- Front panel of a hand-held control box for a welding turntable; carries its speed knob, display and switches.
- Datum: middle of the panel; +y points away from the cable.
- Box: 115 x 162 outside, with M3 nuts in its rim on 96 x 143.
- Display: centred at y 40, needs a view of 54 x 24. Its board hangs on four M3 self-clinching standoffs, 70 x 32 apart, which need 4.2 holes. A 2 mm acrylic window, 79 x 42, is glued on in front, over the opening and the standoffs.
- Speed potentiometer at (0, -8): 9 mm bush, with a 2.6 mm locating pin 10.5 to its left. Its 25 mm knob turns 300° and needs a scale.
- Stop button at (-25, -46) and selector at (25, -46): 16 mm devices, each with a lug 1.4 wide that reaches 9.5 from its axis toward +y.
- Gloves, spatter, knocks. 60 a year.

Apart from the scale, everything on this panel is a hole, so it is one flat sheet of 1.5 mm DC01, laser cut and powder coated. The box's walls support it all round, and the panel needs no folds of its own. It matches the box at 115 x 162.

Neither switch may turn in the panel, so both 16.2 holes have a notch, 1.8 wide, that locks the device's lug. The potentiometer has a 9.2 hole and a 3 mm hole for its pin, for the same reason.

The scale is marked into the sheet: 11 lines over 300°, from radius 14 to 18, so they show just outside the 25 mm knob. A printed label would suffer from spatter. The lines are only 0.3 wide and 0.3 deep, and a powder coat of 0.06 to 0.1 on each flank would leave 0.1 to 0.18 of that width, in the panel's own colour. So they are engraved after coating, through the coat and 0.3 into the steel, and filled with black enamel, which also keeps rust off the steel that the cutter bares.

The standoffs clinch into 4.2 holes, so no screw for the board shows in front. Four 3.4 holes take the lid's M3 screws.

The part in CadQuery (millimetres):

```python
"""Pendant lid."""

import cadquery as cq

PEND_T = 1.5
PEND_W = 115
PEND_L = 162
PEND_SCREWS = (96, 143)
WINDOW_Y = 40
KNOB_AT, PEND_STOP_AT, SELECTOR_AT = (0, -8), (-25, -46), (25, -46)
DIGITS_W, DIGITS_H, SWITCH_HOLE, SWITCH_NOTCH = 54, 24, 16.2, (1.8, 9.9)
POT_HOLE, POT_LUG_HOLE, POT_LUG_X = 9.2, 3, -10.5
KNOB_SWING, TICKS, TICK_R, TICK_L, TICK_W = 300, 11, 16, 4, 0.3
BOARD_HOLES = (70, 32)
CLEAR = {3: 3.4, 4: 4.5, 5: 5.5, 6: 6.6, 8: 9, 10: 11, 12: 13.5, 16: 17.5}
CLINCH = {3: (4.2, 6.3, 1.5), 4: (5.4, 7.9, 2)}
STANDING = (True, True, False)


def device_holes(body, diameter, notch, places):
    """IEC 60947-5-1: a notch takes the lug that keeps a panel device from turning."""
    width, reach = notch
    return (
        body.faces(">Z").workplane(origin=(0, 0, PEND_T))
        .pushPoints(places).hole(diameter)
        .pushPoints([(x, y + reach / 2) for x, y in places])
        .rect(width, reach).cutThruAll()
    )


window = (
    cq.Workplane("XY", origin=(0, WINDOW_Y, 0))
    .box(DIGITS_W, DIGITS_H, PEND_T, centered=STANDING)
    .edges("|Z").fillet(2)
)

lid = (
    cq.Workplane("XY")
    .box(PEND_W, PEND_L, PEND_T, centered=STANDING)
    .edges("|Z").fillet(2)
    .cut(window)
    .faces(">Z").workplane(origin=(0, 0, PEND_T))
    .rarray(*PEND_SCREWS, 2, 2).hole(CLEAR[3])
    .faces(">Z").workplane(origin=(0, WINDOW_Y, PEND_T))
    .rarray(*BOARD_HOLES, 2, 2).hole(CLINCH[3][0])
)
lid = device_holes(lid, SWITCH_HOLE, SWITCH_NOTCH, [PEND_STOP_AT, SELECTOR_AT])  # 16 mm devices
lid = (
    lid.faces(">Z").workplane(origin=(*KNOB_AT, PEND_T))
    .pushPoints([(0, 0)]).hole(POT_HOLE)
    .pushPoints([(POT_LUG_X, 0)]).hole(POT_LUG_HOLE)
    .polarArray(TICK_R, 90 - KNOB_SWING / 2, KNOB_SWING, TICKS)
    .rect(TICK_L, TICK_W).cutBlind(-TICK_W)  # engraved after coating, and filled with black enamel
)

result = lid
```
